Two identical pieces, one from each end, insulate the iron of a small generator and carry its coils. Datum: the stack's end face.
- Stack: 7 mm high, bore 19 mm, yoke 34 mm inside; four poles 5 mm wide at 90° to each other, with shoes 11.6 mm wide and 1.2 mm thick
- A cup of 18.5 mm turns in the bore
- One coil on each pole, up to 1,000 turns of fine wire, 2.4 mm deep; wound directly on this part
- Four barbed solder pins, 1 mm across and 5 mm long, in one space between poles, at one end of the stack only
- Housing pocket: 35.5 mm across, 5 mm deep beyond the end face
- 24 V at 400 Hz, in a warm motor
- 6,000 a year

Thin walls, coil cheeks and pin holes in one piece point to injection moulding. PA6-GF30 stays stiff under winding tension and tolerates the heat of soldering for a short time.

A 1 mm flange covers the poles' ends. From it, linings 0.9 mm thick reach 3.4 mm into the slots; two pieces thus meet inside the 7 mm stack with 0.2 mm to spare. Play of 0.1 mm and a draft of 0.5° let them slide in.

Cheeks 1 mm thick and 2.4 mm high hold each coil between radii of 11.7 and 14.8 mm. They end 3.4 mm beyond the stack, within the 5 mm pocket. The flange's bore is 20 mm, so the plastic stands back from the iron and can't reach the cup.

In one slot a ledge 2.4 mm high gives four pins, 2 mm apart, a longer grip than the flange would.

The model, in build123d:

```python
"""Generator insulator. One on each end of the stack, which begins at z = 0: it covers the poles' ends and lines half of each slot."""

from build123d import *

DRAFT = 2
CORNER_ANGLES = (45, 135, 225, 315)
SHEET = 0.5
TACHO_D, TACHO_YOKE_D, TACHO_BORE, TACHO_SHEETS = 44, 34, 19, 14
TACHO_POLES, POLE_W, SHOE_W, SHOE_T = 4, 5, 11.6, 1.2
TACHO_PLAY = 0.15
TACHO_STACK = SHEET * TACHO_SHEETS
INSULATOR_WALL, INSULATOR_PLAY, INSULATOR_BORE, CHEEK_T = 0.9, 0.1, 20, 1
LINING = INSULATOR_WALL + INSULATOR_PLAY
TACHO_COIL = (TACHO_BORE / 2 + SHOE_T + LINING, 14.8, 2.4)  # inner end, outer end, depth of wire
PINS = 4
PIN_D = 1
PIN_PITCH = 2
PIN_R = 15
LEDGE = (3, 9.2, 2.4)  # of the terminal pins: across, along, high


def tacho_sketch(lining=0):
    """The poles lie on the diagonals, the slot for the terminals on +x; with a lining the slots are so much smaller."""
    with BuildSketch() as sheet:
        Circle((TACHO_D - TACHO_PLAY) / 2)
        Circle(TACHO_YOKE_D / 2 - lining, mode=Mode.SUBTRACT)
        with PolarLocations(0, TACHO_POLES, CORNER_ANGLES[0]):
            Rectangle(TACHO_YOKE_D / 2 + 1, POLE_W + 2 * lining, align=(Align.MIN, Align.CENTER))
            Rectangle(TACHO_BORE / 2 + SHOE_T + lining, SHOE_W, align=(Align.MIN, Align.CENTER))
        Circle(TACHO_BORE / 2, mode=Mode.SUBTRACT)
    return sheet.sketch


PIN_PLACES = [(PIN_R, PIN_PITCH * (k - (PINS - 1) / 2)) for k in range(PINS)]

inner, outer, depth = TACHO_COIL
with BuildSketch() as plan:
    add(tacho_sketch(LINING))
    Circle(TACHO_YOKE_D / 2 - INSULATOR_PLAY, mode=Mode.INTERSECT)
    Circle(INSULATOR_BORE / 2, mode=Mode.SUBTRACT)
with BuildSketch() as linings:
    add(plan.sketch)
    add(tacho_sketch(INSULATOR_PLAY), mode=Mode.SUBTRACT)
with BuildPart() as insulator:
    extrude(plan.sketch, -LINING)
    for face in linings.sketch.faces():
        with BuildPart() as lining:
            extrude(face, TACHO_STACK / 2 - INSULATOR_PLAY, dir=(0, 0, 1))
            draft(lining.faces().filter_by(Plane.XY, reverse=True), Plane.XY, DRAFT / 4)
    with BuildSketch(Plane.XY.offset(-LINING)):  # cheeks that keep the coils
        with PolarLocations(inner, TACHO_POLES, CORNER_ANGLES[0]):
            Rectangle(CHEEK_T, SHOE_W, align=(Align.MAX, Align.CENTER))
        with PolarLocations(outer, TACHO_POLES, CORNER_ANGLES[0]):
            Rectangle(CHEEK_T, POLE_W + 2 * LINING, align=(Align.MIN, Align.CENTER))
    extrude(amount=-depth, taper=DRAFT / 2)
    with BuildSketch(Plane.XY.offset(-LINING)):  # ledge for the terminal pins
        with Locations((PIN_R, 0)):
            Rectangle(*LEDGE[:2])
        Circle(TACHO_YOKE_D / 2 - LINING / 2, mode=Mode.INTERSECT)
    extrude(amount=LEDGE[2])
    with Locations(*PIN_PLACES):
        Hole(PIN_D / 2)

result = insulator.part
```
